Two of these levers face each other in a hay carrier and grip the fork's pulley. Design one; we need 10,000 a year.

Datum: its pin, 11.7 mm in diameter, 54 mm from the carrier's axis, between knuckles 66 mm apart.

- Pulley: it rises on the axis. Its head is 30 mm across and 16 mm thick, on an 18 mm neck. The rising head must shut the dogs, which then carry 2.15 kN each while the load swings.
- Lock: a 72 mm plug on the axis, with a 27 degree cone on its lower end. The plug's lower edge is 79 mm above the pin, and drops 11 mm to block the shut dog. The open dog must hold it up.
- Stops: a 134 mm bore, from 72 mm above the pin upward, ends closing. A floor 34 mm above the pin, ending 16 mm from the axis, ends opening at 32 degrees.

There is no power and no upkeep beyond oil, and chaff gets in.

With chaff about and no power, weight should open the dog. Its jaw lies inboard of the pin and outweighs the rest.

The jaw is a C: a hook below and a trigger above, 26 mm apart for the 16 mm head. The head lifts the trigger and the hook swings under it. A notch of 10.5 mm radius closes round the neck and leans 7 degrees, so that the neck can swing.

It is sand-cast in ductile iron; barrel ends, bore, jaws and foot are machined. The hook's root is about 12 × 28 mm: 2,150 N on an 18 mm lever gives about 60 MPa. Radii of 9 mm ease the inside corners.

The tail reaches 77 mm up. Its heel meets the bore, and its toe, 3 mm clear of the plug when shut, leans so that it lies flat under load. The sole is an arc centred 4 mm outboard of the pin. It falls away toward the toe, so a closing dog never has to lift the lock.

CAD program (CadQuery, mm):

```python
"""Dog, drawn upside down: the pin lies along X through the origin, +Z points down at work, and +Y points to the carrier's axis."""

import math

import cadquery as cq

DRAFT, STOCK, EDGE_R = 2, 2, 2  # foundry draft in degrees; metal left on faces that are machined; cast edges
DOG_BORE = 12
PLUG_BORE = 73
PIVOT_Y = 54
KNUCKLE_IN = 33
PLUG_D = PLUG_BORE - 1
BARREL_D, BARREL_L, PEG_X, PEG_W, PEG_TOP = 27, 2 * KNUCKLE_IN - 2.5, -24, 5, 16
TAIL, TAIL_OUT, TAIL_IN = [(0, -4, 0), (30, -4, 3), (30, -15, 4), (18.5, -24, 16), (17, -62, 20), (12, -69, 4), (0, -69, 0)], 3, 14
PANEL, PANEL_H = [(0, -8, 0), (19, -8, 3), (10, -22, 14), (10, -67, 3), (0, -67, 0)], 6.5
DIMPLES, DIMPLE_W = [(-30, 9), (-50, 20)], 6  # z, length
PIP_Z, PIP_D = -17, 7
FOOT_W = 20
FOOT_R = 77
HEEL_H = 10
HEEL_Y = 12.3
TOE_H = 14
TOE_R = 1.5
TOE_PLAY = 3
SOLE_RELIEF = 4
TOE_Y, TOE_LEAN = PIVOT_Y - PLUG_D / 2 - TOE_PLAY, TOE_PLAY / FOOT_R  # the toe leans, so that it lies flat on the plug once the load takes up its play
JAW_W, JAW_L, HOOK_FACE, NOSE_Y, NOSE_Z, NOTCH_R, NOTCH_LEAN = 30, 44.5, 8, 49.5, 24, 10.5, 7
TRIGGER_L, TRIGGER_FACE, GAP_Y, GAP_R = 48, -18, 29, 9
JAW = [(0, 13, 0), (21, 11.5, 6), (31, NOSE_Z + 0.5, 4), (NOSE_Y + STOCK, NOSE_Z - 0.2, 1.5), (JAW_L + STOCK, HOOK_FACE - 1.8, 1.5), (GAP_Y + STOCK, HOOK_FACE - 2.4, 7),
       (GAP_Y + STOCK, TRIGGER_FACE + 2.4, 7), (TRIGGER_L, TRIGGER_FACE + 1.8, 1), (TRIGGER_L - 0.5, -23.5, 3), (TAIL_IN + 0.5, -29, 5), (TAIL_IN - 1, -40, 0), (0, -40, 0)]  # as cast


def outline(corners, mirrored=False, plane="XZ"):
    """A closed wire through corners (x, y, radius); a mirrored one starts and ends on its middle line."""
    if mirrored:
        corners = corners[1:-1] + [(-x, y, r) for x, y, r in corners[-2:0:-1]]
    bends = []  # where each corner's arc starts and ends
    for before, (x, y, r), after in zip(corners[-1:] + corners[:-1], corners, corners[1:] + corners[:1]):
        corner = cq.Vector(x, y, 0)
        back = (cq.Vector(before[0], before[1], 0) - corner).normalized()
        ahead = (cq.Vector(after[0], after[1], 0) - corner).normalized()
        reach = r / math.tan(back.getAngle(ahead) / 2)
        bends.append((corner + back * reach, corner + ahead * reach, r))
    wire = cq.Workplane(plane).moveTo(bends[0][1].x, bends[0][1].y)
    for start, end, r in bends[1:] + bends[:1]:
        wire = wire.lineTo(start.x, start.y)
        if r:
            wire = wire.tangentArcPoint((end.x, end.y), relative=False)
    return wire.close()


def disc(x, y, d):
    return cq.Workplane("XZ").moveTo(x, y).circle(d / 2)


def oblong(x, y, w, h, r):
    return outline([(x - w / 2, y - h / 2, r), (x + w / 2, y - h / 2, r), (x + w / 2, y + h / 2, r), (x - w / 2, y + h / 2, r)])


def pad(sketch, height, edge=EDGE_R):
    """A cast pad with drafted sides and a rounded top edge, on the XZ plane's front, or with a negative height on its back."""
    raised = sketch.extrude(abs(height), taper=DRAFT)
    if edge:
        raised = raised.faces("<Y").edges().fillet(edge)
    if height < 0:
        raised = raised.mirror("XZ")
    return raised


cast = False

end, toe = BARREL_L / 2 + STOCK, TOE_H + STOCK
# the hook that carries the fork pulley, and the trigger that the rising pulley pushes
notch = (
    cq.Workplane("XY")
    .cylinder(1.5 * NOSE_Z, NOTCH_R)
    .rotate((0, 0, 0), (1, 0, 0), NOTCH_LEAN)  # it leans, so that the neck may swing
    .translate((0, PIVOT_Y + 1, HOOK_FACE))
)
jaw = (
    pad(oblong(0, 0, JAW_W, 2 * FOOT_R, EDGE_R), -PIVOT_Y, 0)
    .intersect(outline(JAW, plane="YZ").extrude(2 * JAW_W).translate((-JAW_W, 0, 0)))
    .cut(notch)
)
dog = (
    outline([(0, 0, 0), (end + 0.5, 0, 0), (end, BARREL_D / 2, 7), (0, BARREL_D / 2, 0)], mirrored=True, plane="XY")
    .revolve(360, (0, 0, 0), (1, 0, 0))
    .union(jaw)
    .union(pad(outline(TAIL, mirrored=True), TAIL_OUT))
    .union(pad(outline(TAIL, mirrored=True), -TAIL_IN))
    .union(pad(outline(PANEL, mirrored=True), PANEL_H))
    .union(pad(oblong(PEG_X, PEG_TOP - 4, PEG_W, 8, 2), 8, 1.5))
    .union(pad(disc(0, PIP_Z, PIP_D), PANEL_H + 2))
    .union(pad(oblong(0, HEEL_H / 2 - FOOT_R - STOCK / 2, FOOT_W, HEEL_H + STOCK, EDGE_R), HEEL_Y + STOCK, 0))  # heel: meets the 134 mm bore when the dog is shut
    .union(pad(oblong(0, TOE_H - toe / 2 - FOOT_R, FOOT_W, toe, EDGE_R), -TOE_Y - STOCK - 0.5, 0))  # toe: bears on the dropped lock
)
for z, length in DIMPLES:
    dog = dog.cut(pad(oblong(0, z, DIMPLE_W, length, 2.5), -2.5, 1).translate((0, -PANEL_H - 1, 0)))
if not cast:
    # the sole falls away toward the toe: the closing dog never has to lift the lock, and friction keeps the open one open
    sole = (
        cq.Workplane("YZ")
        .moveTo(-SOLE_RELIEF, 0)
        .circle(FOOT_R)
        .moveTo(0, 0)
        .circle(DOG_BORE / 2)
        .extrude(BARREL_L)
        .translate((-BARREL_L / 2, 0, 0))
    )
    finished = (
        outline([(-HEEL_Y, -FOOT_R - STOCK, 0), (TOE_Y - STOCK * TOE_LEAN, -FOOT_R - STOCK, 0), (TOE_Y + toe * TOE_LEAN, toe - FOOT_R, 0),
                 (PIVOT_Y, TRIGGER_FACE - GAP_R, 0), (PIVOT_Y, TRIGGER_FACE, 0),
                 (GAP_Y, TRIGGER_FACE, GAP_R), (GAP_Y, HOOK_FACE, GAP_R), (JAW_L, HOOK_FACE, 0), (NOSE_Y, NOSE_Z, 0), (NOSE_Y, BARREL_D, 0),
                 (-BARREL_D, BARREL_D, 0), (-HEEL_Y, HEEL_H + STOCK - FOOT_R, 0)], plane="YZ")
        .extrude(BARREL_L)
        .translate((-BARREL_L / 2, 0, 0))
        .intersect(sole)
        .edges(cq.selectors.NearestToPointSelector((0, TOE_Y, -FOOT_R)))
        .fillet(TOE_R)
    )
    dog = dog.intersect(finished)

result = dog
```
